Several light electronic parts of a small three-rotor aircraft need a soft, insulating hold without screws: a 1.6 g receiver with a 21.5 x 10 mm face, a 5 g video transmitter of 25 x 17 mm, and a capacitor 8 mm in diameter and 20 mm long that lies on a circuit board. The two radios go on flats of 17 x 9 mm inside a plastic shell. The same part should also insulate a metal deck beneath soldered battery leads. Landings reach 10 g, and each aircraft uses four, so 400 a year.

One pad for all four places keeps a single item in the box. The radios' 17 x 9 mm flats and the 8 mm capacitor set the size, so the pad is 16 x 8 mm, with corners rounded to 1 mm so that they don't lift.

At 10 g the transmitter pulls with 0.5 N on 128 mm², about 4 kPa, which is little for a foam adhesive. A thickness of 1 mm lets the round capacitor bed into the pad and bridges small unevenness in a printed wall. The foam doesn't conduct, so it also serves on the deck. It is cut flat from double-sided sheet.

CAD program (build123d, mm):

```python
"""Foam tape."""

from build123d import *

TAPE_L, TAPE_H, TAPE_T = 16, 8, 1

with BuildPart() as tape:
    with BuildSketch():
        RectangleRounded(TAPE_H, TAPE_L, 1)
    extrude(amount=TAPE_T)

result = tape.part
```
